Outer forearm of an arm prosthesis; it joins the wearer's socket to the wrist. x runs from the elbow datum along the wrist's axis; angles run from the top toward the palm, on the shell about its own middle at that x, as on a circle of the shell's depth stretched sideways to its width.
- Outside: the wearer's scan, 43.5 mm deep at x = 174 and 37.4 mm at the end, x = 208.5.
- Wrist collar, glued in: 33.2 mm outside, x = 178 to the end; its rear face has a notch 3 wide and 1 deep at 90°. Access for a 3 mm bar at x = 193, 270°.
- Socket inside, at a varying gap: M3 screws at x = 52.5 (0°, 60°) and x = 30 (180°, 240°).
- Two electrodes at x = 42, facing 120° and 300° from a point 6.8 mm below the axis, may sink back 0.4 mm; dials at x = 47.
- Battery cradle: two M3 screws 30 mm apart at x = 159 (30°, 210°), centred 1.8 mm below the axis.
- Charging port, 20 x 13 mm oval, at x = 84.5, 6°; 15 mm tube at x = 118.5, 28°, leaning 32° toward the wrist.
- Loads: 30 N across at x = 320; 220 N along the arm; 15 N m round the collar while the wrist's lock ring is tightened.
- 200 a year, each different.

No two shells are alike, so a mould would serve once. I print the shell in PA12 powder straight from the scan and paint it. The process also gives me the inner posts and lugs without extra work.

The wall is 2.5 mm. At x = 174 the load across gives 30 x 146 = 4.4 N m, and the tube there has a section modulus of about 3,000 mm³, so it sees 1.5 MPa. The 15 N m twist it with 15,000 / (2 x 3,000) = 2.5 MPa of shear. Both are small for printed PA12, which breaks at some 45 MPa in tension.

At the wrist the inside is built up to a 33.4 mm bore with a shoulder at x = 178. The wall round the bore is at least 3.5 mm there and tapers to 2.0 mm at the end, where the glued collar backs it. The shoulder takes a push along the arm, and a 2.7 mm rib on it enters the collar's notch and sets its angle; the rib is too small to hold the 15 N m. The glue holds the collar against a pull and against turning: on some 2,700 mm² the 220 N give 0.08 MPa and the 15 N m give 0.3 MPa, and epoxy on roughened PA12 holds 2 MPa and more. Pillars of 9 mm bridge the gap to the socket, so that the screws clamp solid material and don't pull the wall in. Two 4 mm posts end 0.4 mm behind each electrode. Two lugs take threaded inserts for the cradle, and the port lies in a recess 0.8 mm deep.

The model, in FreeCAD:

```python
"""Shell."""

from math import cos, hypot, radians, sin, sqrt

import FreeCAD as App
import Part
from FreeCAD import Vector

SHELL_ROWS = [(-14, -24, 19), (-6, -24.5, 20.5), (-1, -25.5, 21.5), (6, -30.5, 22.5), (16, -36, 23), (28, -40, 23.5), (40, -40.5, 24), (55, -39.5, 25), (72, -38, 26.5), (89, -36, 26.5),
              (106, -33.5, 25.5), (123, -31, 24.5), (140, -28.5, 23), (157, -25.5, 21.5), (174, -23, 20.5), (191, -20.2, 19.4), (208.5, -18.7, 18.7)]
SHELL_END, SHELL_WALL = 208.5, 2.5
SHELL_WIDER = [(-14, 6), (5, 6), (42, 5.5), (72, 4), (106, 1.8), (140, 0.4), (174, 0), (SHELL_END, 0)]
SOCKET_ROLL = 30
BRIM = [(43.5, 5, 34, 8, 3.2), (43, 32, 34, 32, 2.8), (41.5, 58, 32.5, 52, 2.2), (37.5, 77, 28, 66, 1.5), (29, 88, 19, 75, 1.2), (19, 92, 9, 81, 1), (10, 96, 0, 87, 1), (5, 105, -6.5, 98, 1), (4, 120, -10.5, 120, 1),
        (7.5, 141, -11.5, 145, 0.5), (13, 162, -11.5, 170, 0.3), (17, 185, -10, 192, 0.3), (18, 210, -8, 214, 0.3), (16, 238, -5.5, 240, 0.5), (10, 265, -4.5, 265, 1), (6, 290, -4, 290, 1), (7, 312, -1.5, 320, 1.5),
        (14, 323, 4, 341, 2.5), (24, 327, 13, 348, 2.8), (34, 332, 23, 351, 3), (41, 345, 31, 356, 3.4)]
CUP_ROWS = [(-14, -2.5, 21, 24), (4, -4, 23.3, 24.8), (16, -5.8, 26.3, 24.7), (26, -6.6, 28, 24.5), (50, -6.9, 28.3, 24.5), (60, -7, 27.2, 24.3), (75, -6.8, 24.8, 22.8), (86, -7, 22, 20.3), (95, -7.5, 18, 17)]


def polar(r, angle):
    return r * cos(radians(angle)), r * sin(radians(angle))


SOCKET_SCREWS = [(52.5, 60), (52.5, 0), (30, 180), (30, 240)]
SOCKET_SCREW_LENGTHS, SOCKET_BOSS_D = (10, 6, 8, 10), 9
NUT_LENGTH = 1.9
NUT_FLANGE = (9, 0.8)
PORT_AT = (84.5, 6)
PORT_OVAL = (20, 13)
PORT_BODY = (17.5, 10)
PORT_SINK = 0.8
PORT_DEPTH = 4.5
TUBE_AT = (118.5, 28)
TUBE_SLOPE = 58
TUBE_D = 15
TUBE_PLAY = 0.15
DIAL_HOLE_D = 4.2
ELECTRODE_X, ELECTRODE_SIZE, ELECTRODE_FACE, DIAL_X = 42, (27, 18, 9.5), 20.3, 5
ELECTRODE_GIVE = 0.4
ELECTRODE_POSTS = (-10, 10)
POST_D = 4
BATTERY_X = 164.2
BATTERY_SIZE = (37.8, 19.2, 42)
BATTERY_Z = -1.8
BATTERY_PLAY = 0.6
LUG_X = 159
CRADLE_LEG = 10
CRADLE_SCREW = 15
LUG_DEPTH = 7.2
LEAD_IN = 0.4
TOMMY_X = 193
COLLAR = 178, [(33.2, 183), (32.2, 185), (33.2, 197), (32.2, 199), (33.2, SHELL_END)], [(25, 179.5), (30, 202), (31.3, 203.5), (31, SHELL_END)]
COLLAR_NOTCH = 3, 1, 15.6


def ease(t):
    t = min(max(t, 0), 1)
    return t * t * (3 - 2 * t)


def row_at(rows, key):
    """The row at key (its first column), on a smooth curve through all rows."""
    k = min(max(sum(r[0] <= key for r in rows) - 1, 0), len(rows) - 2)
    a, b, before, after = rows[k], rows[k + 1], rows[max(k - 1, 0)], rows[min(k + 2, len(rows) - 1)]
    h = b[0] - a[0]
    t = (key - a[0]) / h
    return [p + (q - p) * t * t * (3 - 2 * t) + h * t * (1 - t) * ((1 - t) * (q - o) / (b[0] - before[0]) - t * (r - p) / (after[0] - a[0])) for o, p, q, r in zip(before, a, b, after)][1:]


def counted(rows):
    return [(k, *row) for k, row in enumerate(rows)]


def hoop(points):
    curve = Part.BSplineCurve()
    curve.interpolate(Points=points, PeriodicFlag=True, Parameters=[float(k) for k in range(len(points) + 1)])
    return Part.Wire([curve.toShape()])


def skinned(*bands):
    """A solid whose skin is lofted through bands of hoops, each band beginning where the last ends; the two open ends are closed flat."""
    faces = [face for band in bands for face in Part.makeLoft([hoop(points) for points in band], False, len(band) == 2, False, 8).Faces]
    first, last = Part.Face(hoop(bands[0][0])), Part.Face(hoop(bands[-1][-1]))
    in_one_plane = abs(bands[0][0][0].x - bands[-1][-1][0].x) < 1e-6
    faces += first.cut(last).Faces if in_one_plane else [first, last]
    skin = Part.makeCompound(faces)
    skin.sewShape()
    solid = Part.Solid(skin.Shells[0])
    if not solid.isValid():
        solid.fix(1e-7, 1e-7, 1)
    return solid


def plane_at(origin, x_dir, z_dir):
    return App.Placement(origin, App.Rotation(x_dir, z_dir.cross(x_dir), z_dir, "ZXY"))


def moved(plane, shape):
    return shape.transformed(plane.toMatrix())


def shell_point(x, angle, inset=0.0):
    (z0, z1), (a0, a1) = row_at(SHELL_ROWS, x), row_at(SHELL_ROWS, x + 0.5)
    up = cos(radians(angle))
    slope = (a1 - z1) * (1 + up) - (a0 - z0) * (1 - up)
    r = (z1 - z0) / 2 - inset * hypot(1, slope)
    return Vector(x, -(r + row_at(SHELL_WIDER, x)[0]) * sin(radians(angle)), (z0 + z1) / 2 + r * up)


def shell_face(x, angle):
    """The plane that touches the shell there: its z points outward, its x along the arm."""
    along, around = shell_point(x + 0.5, angle) - shell_point(x - 0.5, angle), shell_point(x, angle + 1) - shell_point(x, angle - 1)
    normal = around.cross(along)
    return plane_at(shell_point(x, angle), normal.cross(around), normal)


def cup_point(x, angle, inset=0.0):
    """Where the ray from the shell's middle at that angle meets the socket's cup."""
    middle, (z, deep, wide) = sum(row_at(SHELL_ROWS, x)) / 2, row_at(CUP_ROWS, x)
    start = [v / (size - inset) for v, size in zip(polar(middle - z, -SOCKET_ROLL), (deep, wide))]
    way = [v / (size - inset) for v, size in zip(polar(1, angle - SOCKET_ROLL), (deep, wide))]
    a, b, c = hypot(*way) ** 2, start[0] * way[0] + start[1] * way[1], hypot(*start) ** 2 - 1
    r = (sqrt(b * b - a * c) - b) / a
    return Vector(x, -r * sin(radians(angle)), middle + r * cos(radians(angle)))


def brim_line():
    """BRIM at three times as many points, beginning at the back of the elbow."""
    laps = counted([(x, a + turn, rim_x, rim_a + turn, flare) for turn in (0, 360) for x, a, rim_x, rim_a, flare in BRIM])
    return [row_at(laps, 12 + k / 3) for k in range(3 * len(BRIM))]


def from_trim(point, trim, to_x, inset, steps):
    """Hoops that run from a trim line to the round section at to_x."""
    even = [trim[0][1] + 360 * k / len(trim) for k in range(len(trim))]
    return [[point(x + (to_x - x) * k / steps, a + (b - a) * ease(k / steps), inset) for (x, a), b in zip(trim, even)] for k in range(steps + 1)], even


def shell_wall():
    trim, join_x, sides = [row[:2] for row in brim_line()], 75, []
    for inset in (0, SHELL_WALL):
        rear, even = from_trim(shell_point, trim, join_x, inset, 12)
        sides.append((rear, [[shell_point(join_x + (SHELL_END - join_x) * k / 14, a, inset) for a in even] for k in range(15)]))
    (rear, front), (rear_in, front_in) = sides
    return skinned(front[::-1] + rear[-2::-1], [rear[0], rear_in[0]], rear_in + front_in[1:])


def shell_body(inset):
    """The shell's outer form from the electrodes to the wrist, as one solid."""
    return skinned([[shell_point(60 + (SHELL_END - 60) * k / 15, 210 + a, inset) for a in range(0, 360, 15)] for k in range(16)])


def rod(centre, d, low, high):
    return Part.makeCylinder(d / 2, high - low, Vector(*centre, low))


def turned(start, outside):
    """A stepped round piece; each step is (diameter, the level where it ends)."""
    levels = [start] + [z for _, z in outside]
    steps = [rod((0, 0), d, low, high) for (d, high), low in zip(outside, levels)]
    return steps[0].multiFuse(steps[1:])


def slot(x, length, width, low, high):
    """An upright slot centred on (x, 0), with its length along x."""
    a, r = (length - width) / 2, width / 2
    edges = [
        Part.LineSegment(Vector(x - a, -r, low), Vector(x + a, -r, low)),
        Part.Arc(Vector(x + a, -r, low), Vector(x + a + r, 0, low), Vector(x + a, r, low)),
        Part.LineSegment(Vector(x + a, r, low), Vector(x - a, r, low)),
        Part.Arc(Vector(x - a, r, low), Vector(x - a - r, 0, low), Vector(x - a, -r, low)),
    ]
    return Part.Face(Part.Wire([e.toShape() for e in edges])).extrude(Vector(0, 0, high - low))


def oval(size, low, high):
    edge = Part.Ellipse(Vector(0, 0, low), size[0] / 2 + 0.15, size[1] / 2 + 0.15).toShape()
    return Part.Face(Part.Wire([edge])).extrude(Vector(0, 0, high - low))


def rounded_block(base, length, width, height, radius):
    """A block that stands centred on base, with its upright edges rounded."""
    block = Part.makeBox(length, width, height, base - Vector(length / 2, width / 2, 0))
    return block.makeFillet(radius, [e for e in block.Edges if abs(e.Vertexes[0].Z - e.Vertexes[1].Z) > height / 2])


ALONG = plane_at(Vector(0, 0, 0), Vector(0, 1, 0), Vector(1, 0, 0))
BATTERY = App.Placement(Vector(0, 0, BATTERY_Z), App.Rotation(Vector(1, 0, 0), SOCKET_ROLL)) * ALONG
PORT = shell_face(*PORT_AT)
TUBE = shell_face(*TUBE_AT) * App.Placement(Vector(0, 0, 0), App.Rotation(Vector(0, 1, 0), 90 - TUBE_SLOPE))
ELECTRODES = [plane_at(Vector(ELECTRODE_X, 0, row_at(CUP_ROWS, ELECTRODE_X)[0]), Vector(1, 0, 0), Vector(0, *polar(1, SOCKET_ROLL + 90 + side))) for side in (90, -90)]
DIALS = [shell_face(ELECTRODE_X + DIAL_X, SOCKET_ROLL + side) for side in (92, -86)]
WRIST_PLUG = plane_at(Vector(TOMMY_X, shell_point(TOMMY_X, 270).y, 0), Vector(1, 0, 0), Vector(0, 1, 0))


def screw_site(x, angle):
    """A socket screw's plane on the shell, square to the cup, and the depth at which it meets the cup."""
    head = shell_point(x, angle)
    turn = min((angle + k / 10 for k in range(-150, 151)), key=lambda a: (cup_point(x, a) - head).Length)
    foot = min((cup_point(x + k / 20, turn) for k in range(-20, 21)), key=lambda p: (p - head).Length)
    return plane_at(head, Vector(1, 0, 0), head - foot), (head - foot).Length


SCREW_SITES = [screw_site(*at) for at in SOCKET_SCREWS]
SCREW_SINKS = [depth + NUT_LENGTH + NUT_FLANGE[1] - length + 0.1 for (_, depth), length in zip(SCREW_SITES, SOCKET_SCREW_LENGTHS)]


def collar_notch(grow, low):
    width, depth, centre = COLLAR_NOTCH
    return slot(-centre - 0.5, 1 + width + 2 * grow, width + 2 * grow, low, COLLAR[0] + depth + grow)


def electrode_case():
    length, width, thick = ELECTRODE_SIZE
    case = rounded_block(Vector(0, 0, ELECTRODE_FACE), length, width, thick, 4)
    return case.makeChamfer(1.2, [e for e in case.Edges if e.CenterOfMass.z > ELECTRODE_FACE + thick - 0.01])


def electrode_post(plane, x):
    """A post from behind an electrode into the middle of the shell's wall."""
    to_local = plane.inverse()
    wall = [to_local.multVec(shell_point(ELECTRODE_X + x, angle, SHELL_WALL / 2)) for angle in range(360)]
    foot = min((p for p in wall if p.z > 0), key=lambda p: abs(p.y))
    return moved(plane, rod((x, 0), POST_D, ELECTRODE_FACE + ELECTRODE_SIZE[2] + ELECTRODE_GIVE, foot.z))


def battery_room(low, high):
    length, width = (size + BATTERY_PLAY for size in BATTERY_SIZE[:2])
    return slot(0, length, width, low, high)


collar_d, collar_x = COLLAR[1][0][0] + 0.2, COLLAR[0]

inside = moved(ALONG, rod((0, 0), 46, collar_x - 2, SHELL_END))
inside = inside.fuse([moved(BATTERY, rounded_block(Vector(0, side * CRADLE_SCREW, LUG_X), CRADLE_LEG, 18, LUG_DEPTH, 2)) for side in (1, -1)])
inside = inside.cut(moved(BATTERY, battery_room(LUG_X, BATTERY_X)))
inside = inside.common(shell_body(1))

shell = shell_wall().fuse(inside.Solids)
shell = shell.cut(moved(ALONG, turned(collar_x - 3, [(collar_d - 3.4, collar_x), (collar_d, SHELL_END + 1)])))
shell = shell.cut(moved(ALONG, Part.makeCone(collar_d / 2 + LEAD_IN, collar_d / 2 - 0.1, LEAD_IN + 0.1, Vector(0, 0, SHELL_END), Vector(0, 0, -1))))
shell = shell.fuse(moved(ALONG, collar_notch(-0.15, collar_x - 1)))
for side in (1, -1):
    screw_hole = turned(LUG_X, [(4, LUG_X + 4.5), (3.2, LUG_X + LUG_DEPTH)])
    shell = shell.cut(moved(BATTERY * App.Placement(Vector(0, side * CRADLE_SCREW, 0), App.Rotation()), screw_hole))
for plane in ELECTRODES:
    shell = shell.cut(moved(plane * App.Placement(Vector(0, 0, ELECTRODE_GIVE), App.Rotation()), electrode_case()))
shell = shell.fuse([electrode_post(plane, x) for plane in ELECTRODES for x in ELECTRODE_POSTS])
for (plane, depth), sink in zip(SCREW_SITES, SCREW_SINKS):
    shell = shell.fuse(moved(plane, rod((0, 0), SOCKET_BOSS_D, 0.1 - depth, -2)))
    shell = shell.cut(moved(plane, turned(-depth, [(3.3, -sink), (6, 2)])))
for plane in (*DIALS, WRIST_PLUG):
    shell = shell.cut(moved(plane, rod((0, 0), DIAL_HOLE_D, -4, 1)))
shell = shell.cut(moved(TUBE, rod((0, 0), TUBE_D + 2 * TUBE_PLAY, -12, 8)))
shell = shell.cut(moved(PORT, oval(PORT_OVAL, -PORT_SINK, 2 - PORT_SINK)))
shell = shell.cut(moved(PORT, oval(PORT_BODY, -PORT_DEPTH, 0)))

result = shell.removeSplitter()
Part.show(result)
```
